The torso of our kitchen figure needs a sheet side panel on its right, where the arm is bolted on. It keeps flour and fingers out and gives the jacket a smooth shape.

Zero is the underside of the torso's floor, on its middle line; x runs back, z up. The panel lies on a steel wall, 164 mm wide and up to z 234 with shoulders of 60 mm radius, which has M4 threads at (-60, 30), (60, 30) and (56, 175). A wrap of sheet covers front, top and back: 186 mm wide inside, top at z 239, shoulders of 72 mm radius. Its screws enter from front and back at z -140 and 50, 10 mm in from the panel's face.

Round a shaft at (-28.4, 140.6) these stick out: two upright arm pads 20 mm wide and 105 high, 42.5 to each side; bolt heads of 14 mm at 22.4 in front and 62.4 behind, 42.4 up and down; a nut, 15 across flats, 20 behind and 62 below. At its lowest, the torso leaves a ledge at z -190, and a finger needs 25 mm there. 400 a year.

The panel carries only itself and half the wrap, with a fan and the figure's head on it, about 1 kg, so 0.91 mm stainless 304 is enough, and it stands wet wiping.

It hangs down to z -165. That leaves the 25 mm above the ledge for a finger. The face follows the wrap's outline up to z 239. Above the flanges it is 185 mm wide, with 71.5 mm shoulders, and leaves at most 0.5 mm to the wrap, as play to slide it on. If it went straight up from the bends' inner edges, it would be only 182.2 mm wide, and a slit of up to 1.9 mm at each shoulder would let flour in. A relief cut 2 mm high parts this wider face from the upper end of each bend, so that it stays flat when the flanges are folded. The cut goes 2.5 mm in from the flange's outside, which is 0.6 mm past the bend. A dab of silicone, wiped flush, closes it.

Front and back edges are folded in as 16 mm flanges, 186 mm apart outside, and take the wrap's screws in 2.7 mm pilot holes. The flanges stop at z 163, 4 mm below the start of the wrap's curve, because a straight bend can't follow a rounded shoulder.

One opening clears pads, bolt heads and nut together. I draw a five-sided figure through their outer centres, passing 3 mm above the nut's, and set it out by 12.5 mm. That gives 2.5 mm round the pads and keeps a narrow strip of face in front. But there the opening reaches 1.3 mm past the wall's edge, and 2.2 mm at the wall's shoulder, and flour would get in beside the front pad. So a bead of silicone fills the 2.5 mm between that pad and the panel, along the pad's front and round both its ends. It is laid when the panel is screwed on, before the arm covers the place, and must be cut if the panel is to come off. Separate holes would leave thin bridges between them. Three 4.5 mm holes fit the wall's M4 threads. Laser and two bends make it.

The part in FreeCAD (millimetres):

```python
"""Right cover. Its z counts from the ground, so the brief's zero lies at z 910; y counts from the torso's middle toward its right."""

import math
import FreeCAD as App
import Part
from FreeCAD import Vector

G22 = 0.76
G20 = 0.91
CLEAR = {3: 3.4, 4: 4.5, 5: 5.5, 6: 6.6, 8: 9, 10: 10.5}  # clearance holes
SHEET_SCREW_PILOT = 2.7
FIG_X = 113
TORSO_TOP = 1150
LIFT_DOWN = 24
BOARD_CENTRE = (-400, 1092)
BOARD_R = 370
BOARD_FROM, BOARD_TO = -6, 66  # degrees from plumb under that centre
LAST_LAYER = 10  # dough that stays on the board
ARM_SLOPE = (BOARD_FROM + BOARD_TO) / 2
ARM = App.Placement(
    Vector(BOARD_CENTRE[0], 0, BOARD_CENTRE[1] + LIFT_DOWN), App.Rotation(Vector(0, 1, 0), -ARM_SLOPE)
) * App.Placement(Vector(0, 0, LAST_LAYER - BOARD_R), App.Rotation())
SHOULDER_T = 387
SHOULDER_S = 61
SHOULDER = ARM.multVec(Vector(SHOULDER_T, 0, SHOULDER_S))
MOTOR_BOLT_SQUARE, MOTOR_OFFSET = 120 / math.sqrt(2), 20  # 104 mm parallel-shaft gearhead: four M8 on a 120 circle, and its shaft off their middle
X, Y = Vector(1, 0, 0), Vector(0, 1, 0)


def grid(dx, dy, x=0, y=0):
    """The four corners of a rectangle about x, y."""
    return [(x + i * dx / 2, y + j * dy / 2) for i in (-1, 1) for j in (-1, 1)]


def holes(points, way, d, depth):
    """Round holes that start at the points and run that way."""
    return [Part.makeCylinder(d / 2, depth, Vector(*p), way) for p in points]


SHEET_R = 1
COVER_X, COVER_Y, COVER_Z, COVER_R, COVER_FLANGE = 186, 248, 745, 72, 16  # inside the wrap; at its lowest it stays 25 above the ledge
COVER_TOP = TORSO_TOP - G22
FACE_X, FACE_R, RELIEF = COVER_X - 1, COVER_R - 0.5, (2.5, 2)  # the face above the flanges, with play in the wrap; depth and height of the cut over each bend
COVER_SCREW_Y, COVER_SCREW_Z = COVER_Y / 2 - 10, (770, 960)
MOTOR_X = SHOULDER.x - FIG_X
MOTOR_BOLTS = grid(MOTOR_BOLT_SQUARE, MOTOR_BOLT_SQUARE, MOTOR_OFFSET)  # its body lies behind its shaft
SIDE_SCREWS = [(-60, 940), (60, 940), (56, 1085)]
PAD_W = 20
PAD_PITCH = 85
ARM_BOLTS = grid(PAD_PITCH, PAD_PITCH)
SENSOR_WAY = Vector(20, 0, -62)


def shoulders(width, top, bottom, radius):
    """The torso's outline from the side."""
    plate = Part.makeBox(width, G20, top - bottom, Vector(-width / 2, COVER_Y / 2 - G20, bottom))
    corners = [e for e in plate.Edges if abs(e.Length - G20) < 1e-6 and abs(e.CenterOfMass.z - top) < 1e-6]
    return plate.makeFillet(radius, corners)


def flanged_block(inset, high):
    """The space within the bent sheet's outside, or within its inside if inset by the sheet's thickness."""
    y = COVER_Y / 2 - inset
    block = Part.makeBox(
        COVER_X - 2 * inset, COVER_FLANGE - inset, high,
        Vector(-COVER_X / 2 + inset, COVER_Y / 2 - COVER_FLANGE, COVER_Z),
    )
    bends = [e for e in block.Edges if abs(e.CenterOfMass.y - y) < 1e-6 and e.BoundBox.ZLength > high / 2]
    return block.makeFillet(SHEET_R + G20 - inset, bends)


def side_cover():
    x, y, high = COVER_X / 2, COVER_Y / 2, COVER_TOP - COVER_R - 4 - COVER_Z
    face = shoulders(FACE_X, COVER_TOP, COVER_Z, FACE_R)
    face = face.cut([  # room for the bends, and the relief above them
        Part.makeBox(2 * RELIEF[0], 3 * G20, high + RELIEF[1], Vector(end * x - RELIEF[0], y - 1.5 * G20, COVER_Z))
        for end in (-1, 1)
    ])
    flanges = flanged_block(0, high).cut(flanged_block(G20, high))
    cover = face.fuse(flanges).removeSplitter()
    cover = cover.cut(holes([(-x, COVER_SCREW_Y, z) for z in COVER_SCREW_Z], X, SHEET_SCREW_PILOT, COVER_X))
    return cover.cut(holes([(dx, y, z) for dx, z in SIDE_SCREWS], -Y, CLEAR[4], G20))


# room for the arm's pads, the motor's bolts and the sensor's lead
corners = [ARM_BOLTS[0], (SENSOR_WAY.x, SENSOR_WAY.z + 3), *MOTOR_BOLTS[2:], ARM_BOLTS[1]]
points = [Vector(MOTOR_X + dx, COVER_Y / 2, SHOULDER.z + dz) for dx, dz in corners]
opening = Part.Face(Part.makePolygon(points + points[:1]))
opening = opening.makeOffset2D(PAD_W / 2 + 2.5)  # round the front pad, where this reaches past the wall, silicone fills the gap

result = side_cover().cut(opening.extrude(-Y * G20))
Part.show(result)
```
